70 of these are needed a year, 14 in each robot hand. Each is the central gear of a small planetary stage.

- It meshes with three planets: module 0.3, 18 teeth, pressure angle 25°, profile shift −0.45, 2.4 mm wide, 4.05 mm from the centre.
- Each stage has an internal gear of 45 teeth and a basic ratio of 5.
- A shaft of 1.5 mm runs through the middle. The sun has to find its own centre between the planets.
- At one end it must turn with its driver, without play. That is either a bronze wheel with a plain 3.00 mm bore, 1.4 mm deep, or a steel carrier 1.6 mm thick whose hole can be shaped to match.
- Peak torque: 92 mNm.
- Greased, indoors.

45 / 5 gives nine teeth. At 25° a plain gear is undercut below about 11 teeth, so the profile is shifted by 0.45, which also matches the planets.

The torque puts 92 / 1.35 = 68 N on the teeth, shared by three planets. The gear is turned, reamed and hobbed in 42CrMo4 that is already quenched and tempered. It isn't hardened afterwards, as a hardened bore this small can't be ground.

There is no room for a key, so the teeth simply run on past the 2.4 mm face as a shank 1.4 mm long, ground to 3.02 mm. In the bronze wheel they bite like a knurl; in the carrier they sit as a spline. One shape thus serves both places.

The bore is 1.6 mm, which leaves 0.05 mm all round the shaft for the sun to float. It also leaves a wall of only 0.31 mm under the teeth. In torsion that tube has 1.57 mm³, so 92 mNm gives 59 MPa.

CAD program (build123d, mm):

```python
"""Sun gear."""

from math import acos, cos, degrees, pi, radians, sin, tan
from build123d import *

FINE_BACKLASH = 0.01
SUN = (0.3, 9, 0.45, 25, 3.45, FINE_BACKLASH)
PLANET_WIDTH = 2.4
SUN_SHANK = 3.02
SHANK_LENGTH = 1.4
SUN_BORE = 1.6


def polar(r, angle, about=(0, 0)):
    return about[0] + r * cos(radians(angle)), about[1] + r * sin(radians(angle))


def pitch_r(gear):
    return gear[0] * gear[1] / 2


def outline(points):
    """A polygon; a third number rounds that corner."""
    corners = [Vector(p[0], p[1]) for p in points]
    runs = []
    for k, (corner, p) in enumerate(zip(corners, points)):
        a, b = (corners[k - 1] - corner).normalized(), (corners[(k + 1) % len(corners)] - corner).normalized()
        if len(p) > 2:
            half = acos(a.dot(b)) / 2
            runs.append((corner + a * (p[2] / tan(half)), corner + (a + b).normalized() * (p[2] / sin(half) - p[2]), corner + b * (p[2] / tan(half))))
        else:
            runs.append((corner,))
    return closed(runs)


def closed(runs):
    """The face inside points and three-point arcs, joined by straight lines."""
    edges = []
    for run, following in zip(runs, runs[1:] + runs[:1]):
        if len(run) == 3:
            edges.append(Edge.make_three_point_arc(*run))
        if (Vector(run[-1]) - Vector(following[0])).length > 1e-5:
            edges.append(Edge.make_line(run[-1], following[0]))
    face = Face(Wire(edges))
    return face if face.normal_at().Z > 0 else -face


def disc(r, at=(0, 0)):
    return Face(Wire.make_circle(r, Plane((*at[:2], 0))))


def base_r(gear):
    return pitch_r(gear) * cos(radians(gear[3]))


def half_tooth(gear, r, backlash):
    """Half a tooth's thickness at radius r, in radians."""
    module, _, shift, pressure, *_ = gear
    angle, there = radians(pressure), acos(base_r(gear) / r)
    return (module * (pi / 2 + 2 * shift * tan(angle)) - backlash) / (2 * pitch_r(gear)) + tan(angle) - angle - tan(there) + there


def flanks(gear, numbers, backlash=None, root=None):
    """Involute teeth as runs for closed(); tooth 0 points along +X."""
    module, count, shift, _, outside, thinning = gear
    root = root or pitch_r(gear) - module * (1.25 - shift)
    low = max(base_r(gear), root)
    radii = (low, (2 * low + outside / 2) / 3, outside / 2)
    widths = [degrees(half_tooth(gear, q, thinning if backlash is None else backlash)) for q in radii]
    runs = []
    for k in numbers:
        for way in (-1, 1):
            flank = tuple(polar(q, k * 360 / count + way * w) for q, w in zip(radii, widths))
            foot = [(polar(root, k * 360 / count + way * widths[0]),)] if root < low - 0.01 else []
            runs += foot + [flank] if way < 0 else [flank[::-1]] + foot
    return runs


def teeth(gear):
    return closed(flanks(gear, range(gear[1])))


WAYS = {"x": Vector(1, 0, 0), "y": Vector(0, 1, 0), "z": Vector(0, 0, 1)}


def spot(at, level, axis):
    return Vector({"x": (level, at[0], at[1]), "y": (at[0], level, at[1]), "z": (at[0], at[1], level)}[axis])


def pad(sketch, start, end, axis="z", mode=Mode.ADD):
    plane = {"x": Plane.YZ, "y": Plane.XZ, "z": Plane.XY}[axis]
    extrude(sketch.moved(Location(WAYS[axis] * start) * plane.location), amount=abs(end - start), dir=WAYS[axis] * (end - start), mode=mode)


def turned(profile, mouths=((0, 0, 0),), way=(0, 0, 1), mode=Mode.ADD):
    """Revolves (radius, depth) points about lines that run from the mouths along way."""
    shape = Solid.revolve(outline(profile).moved(Plane.XZ.location), 360, Axis.Z)
    add([shape.moved(Plane(mouth, z_dir=way).location) for mouth in mouths], mode=mode)


def hole(profile, places, mouth, floor, axis, mode=Mode.SUBTRACT):
    turned(profile, [spot(p, mouth, axis) for p in places], WAYS[axis] * (floor - mouth), mode)


def bore(places, d, mouth, floor, axis="z", lead=0):
    depth = abs(floor - mouth)
    entry = [(d / 2 + lead, 0), (d / 2, lead)] if lead else [(d / 2, 0)]
    hole([(0, 0), *entry, (d / 2, depth), (0, depth)], places, mouth, floor, axis)


ORIGIN = [(0, 0)]

with BuildPart() as part:
    pad(teeth(SUN), 0, PLANET_WIDTH)
    pad(teeth(SUN) & disc(SUN_SHANK / 2), PLANET_WIDTH, PLANET_WIDTH + SHANK_LENGTH)
    bore(ORIGIN, SUN_BORE, 0, PLANET_WIDTH + SHANK_LENGTH)

result = part.part
```
